Between the middle and top plates of a quadcopter, four posts hold the plates 22 mm apart. Each plate is fixed to the post by an M3 screw on the post's axis, which enters 5.5 mm from below and 6 mm from above, and the post must be held against turning from its side while the screws are driven. The deck can press on one post with 27 N in a hard landing, and the year's need is 4,800. The front two posts have room for 6.5 mm across beside the video unit. The rear two stand in hexagonal sockets of the antenna mount, 5.4 mm across flats, which keep them from turning.

Hexagon bar gives a spanner its grip without any milling, so I make the post from 5 mm bar in aluminium 6061-T6, turned to length. The bar enters the antenna mount's sockets with 0.2 mm of play at each flat, and its corners, 5.8 mm across, can't turn in them. An M3 thread leaves 1 mm of wall at the flats. The section left is about 14.6 mm², so 27 N gives under 2 MPa, and the thread sets the size rather than the load.

One 2.5 mm hole runs right through, and each end is tapped 8 mm deep. That takes the 6 mm screw with 2 mm to spare, and the two screws can't meet in a 22 mm post. Both ends are alike, so the post can go in either way up.

The corners are turned off at 45° at each end. This leaves a round face 4.8 mm across that sits flat on the plate without a burr.

CAD program (build123d, mm):

```python
"""Short standoff."""

from build123d import *

BAY = 22
M3_CORE = 2.5
POST_AF, POST_TAP = 5, 8  # hexagon bar
POST_EDGE = 0.1
UP = (Align.CENTER, Align.CENTER, Align.MIN)


def section(points):
    """A half section (radius, height), to revolve about z."""
    with BuildSketch(Plane.XZ) as sketch:
        with BuildLine():
            Polyline(points, close=True)
        make_face()
    return sketch.sketch


def hexagon(across, z):
    with BuildSketch(Plane.XY.offset(z)) as sketch:
        RegularPolygon(across / 2, 6, major_radius=False)
    return sketch.sketch


length = BAY

end = POST_AF / 2 - POST_EDGE
with BuildPart() as part:
    extrude(hexagon(POST_AF, 0), length)
    revolve(section([(0, 0), (end, 0), (end + 1, 1), (end + 1, length - 1), (end, length), (0, length)]), Axis.Z, mode=Mode.INTERSECT)
    Hole(M3_CORE / 2)
    with Locations((0, 0, 0), (0, 0, length - POST_TAP)):
        Cylinder(1.5, POST_TAP, align=UP, mode=Mode.SUBTRACT)  # M3

result = part.part
```
